A small motor stands on a 4 mm plate with its shaft pointing down. It slides 1 mm either way to tension a belt, and is then clamped. The fitter can reach only from above, so something under the plate has to take both screws and keep still while they are turned.

Datum: the motor's axis at the plate's underside. The two M4 × 16 screws lie on a 46 mm circle, opposite each other; 9 mm of each is used up by motor flange and plate. A pulley hub of 18 mm turns on the axis, right up to the plate. A bearing flange of 22 mm radius, 5 deep, has its centre 42.2 mm from the axis, 41° off the line of the screws. The belt drives with 122 N at most, and neither of its strands may carry more than 180 N. 400 a year.

One bar with both threads can't turn when a screw is tightened, because the other screw holds it. Two loose nuts would each need a spanner where no hand gets in.

It is laser cut from 4 mm S235, then drilled, tapped and zinc plated. Four millimetres give an M4 nearly six turns. Both strands of the belt pull on the motor: with 180 N in one and 122 N less in the other, that makes 238 N. To hold this by friction at 0.12, each screw needs about 1000 N of clamp, well within that thread.

The middle has a 20 mm hole, which leaves 1 mm round the turning hub, inside an outline of R14. From there the bar tapers to R4.5 at the screws. This taper keeps 2.4 mm from the bearing flange, and about 1.5 mm when the motor is slid fully towards it. The bar is the same either way up and either way round.

The part in CadQuery (millimetres):

```python
"""Nut bar. Both of the motor's screws go into it, so that the belt is set from above with one key.
z = 0 is the bar's underside, 4 below the plate's"""

import math
import cadquery as cq

FRAME_40 = dict(side=40, corner=2, flange=5, pilot=30, pilot_h=2.5, circle=46, m=4, holes=2, shaft=8, journal=10, out=25, encoder=18.5)
PLATE_T = 4
NUT_BAR_R, NUT_BAR_END, NUT_BAR_HOLE = 14, 4.5, 20


def polar(r, angle, about=(0, 0)):
    return about[0] + r * math.cos(math.radians(angle)), about[1] + r * math.sin(math.radians(angle))


def ring(d, count, start=0, about=(0, 0)):
    return [polar(d / 2, start + 360 * k / count, about) for k in range(count)]


NUT_BAR_HOLES = ring(FRAME_40["circle"], 2)


def nut_bar_outline():
    """A round middle, two round ends and the straight sides between them."""
    x1 = FRAME_40["circle"] / 2
    angle = math.degrees(math.acos((NUT_BAR_R - NUT_BAR_END) / x1))
    a, b = polar(NUT_BAR_R, angle), polar(NUT_BAR_END, angle, (x1, 0))
    return (
        cq.Workplane("XY")
        .moveTo(*b)
        .lineTo(*a)
        .threePointArc((0, NUT_BAR_R), (-a[0], a[1]))
        .lineTo(-b[0], b[1])
        .threePointArc((-x1 - NUT_BAR_END, 0), (-b[0], -b[1]))
        .lineTo(-a[0], -a[1])
        .threePointArc((0, -NUT_BAR_R), (a[0], -a[1]))
        .lineTo(b[0], -b[1])
        .threePointArc((x1 + NUT_BAR_END, 0), b)
        .close()
    )


bar = (
    nut_bar_outline()
    .extrude(PLATE_T)
    .faces(">Z").workplane(origin=(0, 0, PLATE_T))
    .hole(NUT_BAR_HOLE)
    .pushPoints(NUT_BAR_HOLES)
    .hole(4)        # M4
)

result = bar
```
